Water must not enter where a connector pedestal stands on a servo motor's housing. Positions are from the pedestal's centre, rearward positive.
- The pedestal's foot is 53 mm across and 42 along. Its hollow is 32.5 mm across and 35.5 along, less a screw post in each corner.
- The foot stands metal to metal on four round lands, up to 5.4 mm across, at the corners of 45 x 25 mm. They hold a gap of 0.8 mm.
- The housing has a slot with sharp milled edges, 26 across and 11 along, centred at +11.5. Three phase leads, 1.9 mm thick, pass through it at +12.5, 9 mm apart, and must not rub on the edges.
- An earth screw and its lug sit on the housing inside the hollow, at -9 and 9 to the left. They need to be reached from above.
- Hosed down, with some oil about. We build 20,000 motors a year.

The gap is fixed at 0.8 mm, so nitrile sheet of 1 mm is squeezed by a fifth however hard the screws are tightened. It resists oil, and a flat shape can be cut on a steel-rule die.

The outline is 53 x 41.5 mm with corners of radius 2. Four holes of 5.6 mm let the lands through, so metal still meets metal for the earth.

The front half is open inside, which leaves the earth screw and lug free. The rear half is closed and spans the slot. It has three holes of 3 mm for the leads, 9 mm apart. They hold each lead more than 2 mm from the slot's edge, so the gasket does the work of a separate grommet.

CAD program (FreeCAD, mm):

```python
"""Pedestal gasket. It also spans the housing's slot, and keeps the phase leads off its edges.

The origin is the pedestal's centre, with y rearward. PEDESTAL_Z and LEAD_HOLE_Z are measured from the motor's mounting face, negative rearward.
"""

import math
import FreeCAD as App
import Part
from FreeCAD import Vector

GASKET_T = 1
PEDESTAL_Z = -89
PEDESTAL_W = 41.5
PEDESTAL_WALL = 3
FOOT_W = 53
FOOT_R = 2
FOOT_HOLES = (45, 25)
LAND_HOLE_D = 5.6
SOCKET_HOLES = 29.4
LEAD_HOLE_D = 3
LEAD_HOLE_Z = -101.5
LEAD_XS = (-9, 0, 9)


def corners(across, along):
    return [(sx * across / 2, sy * along / 2) for sx, sy in ((1, 1), (-1, 1), (-1, -1), (1, -1))]


FOOT_SCREWS = corners(*FOOT_HOLES)


def outline(points):
    """A face from corners (x, y, radius)."""
    spots = [Vector(x, y, 0) for x, y, _ in points]
    arcs = []
    for i, (spot, point) in enumerate(zip(spots, points)):
        radius = point[2]
        back = (spots[i - 1] - spot).normalize()
        ahead = (spots[(i + 1) % len(spots)] - spot).normalize()
        half_angle = back.getAngle(ahead) / 2
        reach = radius / math.tan(half_angle)
        middle = (back + ahead).normalize() * (radius / math.sin(half_angle) - radius)
        arcs.append((spot + back * reach, spot + middle, spot + ahead * reach))
    edges = []
    for i, arc in enumerate(arcs):
        edges.append(Part.LineSegment(arcs[i - 1][2], arc[0]).toShape())
        edges.append(Part.Arc(*arc).toShape())
    return Part.Face(Part.Wire(edges))


def pedestal_room():
    """Corners of the pedestal's hollow at its foot: a rectangle with a screw post in each corner."""
    half, post = PEDESTAL_W / 2 - PEDESTAL_WALL, SOCKET_HOLES / 2 - 2
    quarter = [(half - 1.5, -post + 3, 2), (half - 1.5, post - 3, 2), (post, post, 3), (post, half, 2), (-post, half, 2), (-post, post, 3)]
    return quarter + [(-x, -y, radius) for x, y, radius in quarter]


up = Vector(0, 0, GASKET_T)
gasket = outline([(x, y, FOOT_R) for x, y in corners(FOOT_W, PEDESTAL_W)]).extrude(up)

# The gasket stays closed over the rear half of the hollow
span = PEDESTAL_W - PEDESTAL_WALL
closed = Part.makeBox(span, span / 2, GASKET_T, Vector(-span / 2, 0, 0))
gasket = gasket.cut(outline(pedestal_room()).extrude(up).cut(closed))

holes = [Part.makeCylinder(LEAD_HOLE_D / 2, GASKET_T, Vector(x, PEDESTAL_Z - LEAD_HOLE_Z, 0)) for x in LEAD_XS]
holes += [Part.makeCylinder(LAND_HOLE_D / 2, GASKET_T, Vector(x, y, 0)) for x, y in FOOT_SCREWS]

result = gasket.cut(holes)
Part.show(result)
```
